- Carries a clear pane over an aisle, between two beams. Datum: panel centre, x across, y along the span.
- Beams: tops 40 mm wide, centred at y ±610, with M6 holes every 50 mm along x, position unknown. Two screws an end.
- Bays are 600 mm wide and butt together. At most 30 mm above the beams.
- Pane 576 × 1108 mm, dropped in from above with its clamping strips, which don't overhang it.
- Fourteen M5 clinch studs (5 mm holes, sheet at least 1 mm): x ±273 at y ±144 and ±432; y ±539 at x 0 and ±212.
- Sealing tape round the opening, inner outline 514 × 1046 mm.
- One more M5 clinch stud for an earth lug, clear of pane and beam screws.
- At least 60% open to light.
- 100 N at the middle of a long edge, without permanent bend.
- 2,000 a year, black.

The load on a long edge decides the section. I fold 1.2 mm DC01 into a 25 mm flange with a 10 mm return along each side. The moment is 100 × 1220 / 4 = 30,500 Nmm, which gives about 70 MPa in simple bending and perhaps 90 MPa with sideways bending, against a yield of 140 MPa. The returns leave 579 mm between them, so the 576 mm pane drops through.

The width is 599 mm, for 1 mm of play in the bay. The window, 506 × 1038 mm, opens 70% of the panel and leaves a 4 mm margin inside the tape.

Nine slots an end, 9 mm wide, take the screws. The 65 and 70 mm ones give an M6 screw at least 59 mm of travel, so each always meets a hole. Webs between them tie in the sheet's end.

The earth stud's hole is in one flange at y 580, past the pane's end. Laser and press brake suit 2,000 a year; powder follows once the studs are in, with their threads masked and a 15 mm pad left bare round the earth stud, inside the flange, for the lug.

The part in FreeCAD (millimetres):

```python
"""Roof frame, drawn upside down: z = 0 is the face that lies on the beams, and the flanges, here towards -Z, point up in use."""

import FreeCAD as App
import Part
from FreeCAD import Vector

BAY, BAY_PLAY = 600, 1  # cabinet pitch, and the play between neighbours
T = 1.2
BEND_R = 1.2
CORNER_R = 2  # on free corners
ROOF_L, ROOF_W = 1247, BAY - BAY_PLAY
ROOF_H, ROOF_RETURN = 25, 10  # a flange with a return along each long edge
WINDOW_L, WINDOW_W, WINDOW_R = 1038, 506, 25
SLOT_SPAN, SLOT_PITCH, SLOT_W = 1220, 63, 9  # the slots take the beams' M6 screws
SLOT_LENGTHS = (65, 39, 65, 39, 70, 39, 65, 39, 65)
STUD_MARGIN = 20
SIDE_STUDS, SIDE_PITCH = 4, 288
END_STUDS, END_PITCH = 3, 212
EARTH_Y = 580
STUD_D = 5
BEND_OUT = BEND_R + T
SIDE_X, END_Y = WINDOW_W / 2 + STUD_MARGIN, WINDOW_L / 2 + STUD_MARGIN
SIDES = (-1, 1)
X, Y, Z = Vector(1, 0, 0), Vector(0, 1, 0), Vector(0, 0, 1)


def row(count, pitch):
    return [(i - (count - 1) / 2) * pitch for i in range(count)]


STUDS = [(s * SIDE_X, y) for s in SIDES for y in row(SIDE_STUDS, SIDE_PITCH)] + [(x, s * END_Y) for s in SIDES for x in row(END_STUDS, END_PITCH)]
SLOTS = [(x, s * SLOT_SPAN / 2, length) for s in SIDES for x, length in zip(row(len(SLOT_LENGTHS), SLOT_PITCH), SLOT_LENGTHS)]
EARTH = Vector(ROOF_W / 2, EARTH_Y, -ROOF_H / 2)


def block(width, length, height, bottom):
    """Box centred on the Z axis."""
    return Part.makeBox(width, length, height, Vector(-width / 2, -length / 2, bottom))


def edges_along(shape, axis):
    return [e for e in shape.Edges if (e.Vertexes[-1].Point - e.Vertexes[0].Point).cross(axis).Length < 1e-6]


def free_corners(part):
    return [e for e in edges_along(part, Z) if abs(e.Length - T) < 1e-6]


def slot(x, y, length):
    r = SLOT_W / 2
    h = length / 2 - r
    a, b = Vector(x - h, y - r, -T), Vector(x + h, y - r, -T)
    c, d = Vector(x + h, y + r, -T), Vector(x - h, y + r, -T)
    outline = Part.Wire([
        Part.LineSegment(a, b).toShape(),
        Part.Arc(b, Vector(x + h + r, y, -T), c).toShape(),
        Part.LineSegment(c, d).toShape(),
        Part.Arc(d, Vector(x - h - r, y, -T), a).toShape(),
    ])
    return Part.Face(outline).extrude(Z * T)


tip = ROOF_W / 2 - ROOF_RETURN

# folded sheet, open between the returns
outer = block(ROOF_W, ROOF_L, ROOF_H, -ROOF_H)
outer = outer.makeFillet(BEND_OUT, edges_along(outer, Y))
inner = block(ROOF_W - 2 * T, ROOF_L, ROOF_H - 2 * T, T - ROOF_H)
inner = inner.makeFillet(BEND_R, edges_along(inner, Y))
opening = block(2 * tip, ROOF_L, 4 * T, -ROOF_H - 2 * T)
frame = outer.cut(inner).cut(opening)
frame = frame.makeFillet(CORNER_R, free_corners(frame))

window = block(WINDOW_W, WINDOW_L, T, -T)
window = window.makeFillet(WINDOW_R, edges_along(window, Z))

holes = [Part.makeCylinder(STUD_D / 2, T, Vector(x, y, -T)) for x, y in STUDS]
holes += [slot(x, y, length) for x, y, length in SLOTS]

earth = Part.makeCylinder(STUD_D / 2, T, EARTH, -X)

result = frame.cut(window).cut(holes).cut(earth)
Part.show(result)
```
